- A 13 kg battery slides lengthwise into a carrier's welded frame from the rear. This part carries it and keeps it straight on the way.
- Battery: 224 long, 200 wide and 143 high, with edges rounded to 4 mm.
- Underneath is a flat steel floor plate, to which the part can be joined.
- Frame ribs stand 104 mm to each side of the centreline.
- At the rear the battery passes over a sill 1 mm above the floor plate, and mustn't catch on it.
- At the front it stops against a cross wall, which the part needn't reach.
- Handled a few times a year by one person; indoors. One per carrier, 120 a year.

The battery needs a smooth floor and two low guides, which one bent sheet gives. I use 2 mm S235, laser-cut, with both long edges bent up, and weld it to the floor plate.

The thickness does a second job: it raises the battery 2 mm, so it passes 1 mm above the sill. Inside, the chute is 202 mm wide, with 1 mm of play on each side. Outside it is 206, which leaves 1 mm to each rib.

The lips are 28 mm high, enough to steer the case without hiding it. The bends have a 2 mm inner radius, less than the battery's 4 mm edges, so the case rests on its flat bottom and doesn't ride up in the corners. At 212 mm the chute is a little shorter than the battery and stays clear of the cross wall.

The part in CadQuery (millimetres):

```python
"""Battery cradle. A chute."""

import cadquery as cq

BATTERY_L = 224
BATTERY_W = 200
CRADLE_T, CRADLE_LIP, CRADLE_PLAY = 2, 28, 1

half = BATTERY_W / 2 + CRADLE_PLAY + CRADLE_T
length = BATTERY_L - 6 * CRADLE_T

inside = (
    cq.Workplane("XY", origin=(0, 0, CRADLE_T))
    .box(length, 2 * (half - CRADLE_T), CRADLE_LIP - CRADLE_T, centered=(True, True, False))
    .edges("|X and <Z")
    .fillet(CRADLE_T)
)

result = (
    cq.Workplane("XY")
    .box(length, 2 * half, CRADLE_LIP, centered=(True, True, False))
    .edges("|X and <Z")
    .fillet(2 * CRADLE_T)
    .cut(inside)
)
```
